Two links of equal length carry a derailleur's cage sideways without tilting it. This is the one nearer the wheel, and it also houses the spring that returns the cage.

- Pins: 4 mm, 42 mm apart, each held in a knuckle whose inside walls are 18.4 mm apart. The link swings 46° on them.
- Spring: a coil 14.6 mm across and 14 mm long, lying along the lower pin between the knuckle's walls. On the wheel side it reaches 4.75 mm from the plane of the two pins.
- One leg of the spring runs from there toward the upper pin, to 16.6 mm from the lower one. It lies 6.2 mm off the link's middle and presses toward the wheel with up to 50 N.
- A knock on the derailleur loads the link with about 70 N along its length.
- It must not twist, or the cage will tilt.
- Mud, rain and salt; 500,000 a year.

The spring needs a wall to press on and space between the pin holes, and a channel gives both. Its web lies 4.75 mm from the pins' plane, just where the spring's leg runs. Two cheeks carry the holes.

The channel is 18 mm wide, which leaves 0.2 mm at each side in the knuckles. With 1.2 mm sheet the cheeks are 15.6 mm apart inside, enough for the 14 mm coil. Cheeks so far apart also hold the link against twisting. The holes are 4.1 mm for 0.1 mm of play.

Strength isn't critical. Beside the holes the two cheeks have 2 × 4.2 × 1.2 = 10 mm², so 70 N gives 7 MPa, and plain DC01 will do. It is stamped in a progressive die, bent at an inside radius of half the thickness, and chromed.

The web is 30 mm long and has a window of 21 x 7 mm. The leg bears beside the window, on solid metal.

CAD program (CadQuery, mm):

```python
"""Inner link.

X runs along the link and Z away from the wheel. The origin is midway between the pins, on the web's wheel-side face;
the pins' plane is at Z = 5.95.
"""

import math

import cadquery as cq

LINK_L = 42
LINK_W = 18
RUNNING_HOLE = 4.1
INNER_T, INNER_WEB_L, INNER_WINDOW = 1.2, 30, (21, 7)
RETURN_WIRE = 1.6
RETURN_R = 6.5
RETURN_SHIFT = 2.55  # the coil lies between its pin and the inner link's web, so far off along and across the link
INNER_WEB = RETURN_R + RETURN_WIRE / 2 - RETURN_SHIFT

# A channel behind the outer link
reach, flat = INNER_WEB - INNER_T / 2, LINK_W - 3 * INNER_T
bend_in, bend_out = 0.5 * INNER_T, 1.5 * INNER_T  # an inside radius of half the thickness
root = flat / 2
mid = math.sqrt(0.5)

cheek = (
    cq.Workplane("XZ", origin=(0, LINK_W / 2, bend_out + reach))
    .slot2D(LINK_L + 2 * reach, 2 * reach)
    .rarray(LINK_L, 1, 2, 1)
    .circle(RUNNING_HOLE / 2)
    .extrude(INNER_T)
)

# The web with its two bends, drawn across the link
link = (
    cq.Workplane("YZ")
    .moveTo(-root, 0)
    .lineTo(root, 0)
    .threePointArc((root + bend_out * mid, bend_out * (1 - mid)), (root + bend_out, bend_out))
    .lineTo(root + bend_in, bend_out)
    .threePointArc((root + bend_in * mid, bend_out - bend_in * mid), (root, INNER_T))
    .lineTo(-root, INNER_T)
    .threePointArc((-root - bend_in * mid, bend_out - bend_in * mid), (-root - bend_in, bend_out))
    .lineTo(-root - bend_out, bend_out)
    .threePointArc((-root - bend_out * mid, bend_out * (1 - mid)), (-root, 0))
    .close()
    .extrude(INNER_WEB_L / 2, both=True)
    .cut(cq.Workplane("XY").slot2D(*INNER_WINDOW).extrude(INNER_T))
    .union(cheek)
    .union(cheek.mirror("XZ"))
)

result = link
```
